- Joins an air piston to the toothed rack that drives a vacuum valve. 400 a year.
- Datum: the floor of the piston's recess, which is 12.0 mm in diameter and 4 mm deep. An M8 thread continues 14 mm beyond the floor.
- Gland: bore 12.0 mm, length 19 mm. The piston rests on it when the valve is open, then moves 72 mm away. Its O-ring is 11.1 mm inside before the shaft enters, rack end first.
- Rack: yoke 16 mm thick with an 8.1 mm hole. Behind it come a 2 mm sheet lug and an M8 nut 6.8 mm high.
- An electric plug's solder joints begin 129 mm behind the datum when the valve is open.
- Air at 7 bar pushes with 880 N and pulls with 800 N.
- Both threads are tightened to 8 N m. In the valve, only the rack end can be reached.
- PFPE grease, 150 °C bake, one million cycles.

- **Asked:** carry push and pull between piston and rack, and slide through a seal a million times.
- **Make:** turned from 303 stainless, which cuts freely and needs no plating, then ground to 11.94 mm for a smooth run in the gland.
- **Length:** 96 mm between shoulders. Recess, gland and stroke take 4 + 19 + 72 = 95 mm, so the rack stops 1 mm from the gland.
- **Piston end:** the recess centres the shaft. A 12 mm M8 stud has a relief 2.5 mm wide, so that the shoulder seats fully. Tightening pulls about 8 / (0.2 x 0.008) = 5,000 N; on the relief's 6.2 mm diameter that is 166 MPa in tension.
- **Rack end:** 27 mm long, plain through the yoke and threaded for the last 11 mm. It ends 2.2 mm past the nut. A 4 mm hexagon socket holds the shaft while the nut is tightened.
- **Lead-in:** it tapers to 10.9 mm over 1.5 mm, less than the O-ring's 11.1 mm, and still leaves a shoulder for the yoke.

The part in CadQuery (millimetres):

```python
"""Piston shaft."""

import math
import cadquery as cq

EDGE = 0.5
LEAD = 1.5  # length of the lead-in that the gland's O-ring passes, about 18 degrees to the axis
PLAY = 0.06  # off the shaft in sliding fits
ROD_D = 12
ROD_L = 96
STUD_D = 8
FRONT_STUD = 12
REAR_STUD = 27
RELIEF_D = 6.2
RELIEF_W = 2.5
ROD_LEAD_R = 0.5
SOCKET, SOCKET_L, SOCKET_PILOT = 4, 4, (4.1, 5.5)  # a key holds the shaft while its threads are tightened


def drilled(d, depth, z):
    """A blind hole down from z, ending in the drill's point."""
    tip = d / 2 * math.tan(math.radians(20))
    return (
        cq.Workplane("XZ", origin=(0, 0, z))
        .polyline([(0, 0), (d / 2, 0), (d / 2, -depth), (0, -depth - tip)])
        .close()
        .revolve(360, (0, 0, 0), (0, 1, 0))
    )


def hexagon(flats, z0, z1):
    return (
        cq.Workplane("XY", origin=(0, 0, z0))
        .polygon(6, flats / math.cos(math.radians(30)))
        .extrude(z1 - z0)
    )


rod_r = (ROD_D - PLAY) / 2
stud_r = STUD_D / 2
top = ROD_L + REAR_STUD

shaft = (
    cq.Workplane("XZ")
    .polyline([
        (0, -FRONT_STUD),
        (stud_r - 2 * EDGE, -FRONT_STUD),
        (stud_r, -FRONT_STUD + 2 * EDGE),
        (stud_r, -RELIEF_W),
        (RELIEF_D / 2, -RELIEF_W),
        (RELIEF_D / 2, 0),
        (rod_r, 0),
        (rod_r, ROD_L - LEAD),
        (rod_r - ROD_LEAD_R, ROD_L),
        (stud_r, ROD_L),
        (stud_r, top - 2 * EDGE),
        (stud_r - 2 * EDGE, top),
        (0, top),
    ])
    .close()
    .revolve(360, (0, 0, 0), (0, 1, 0))
    .cut(hexagon(SOCKET, top - SOCKET_L, top))
    .cut(drilled(*SOCKET_PILOT, top))
)

result = shaft
```
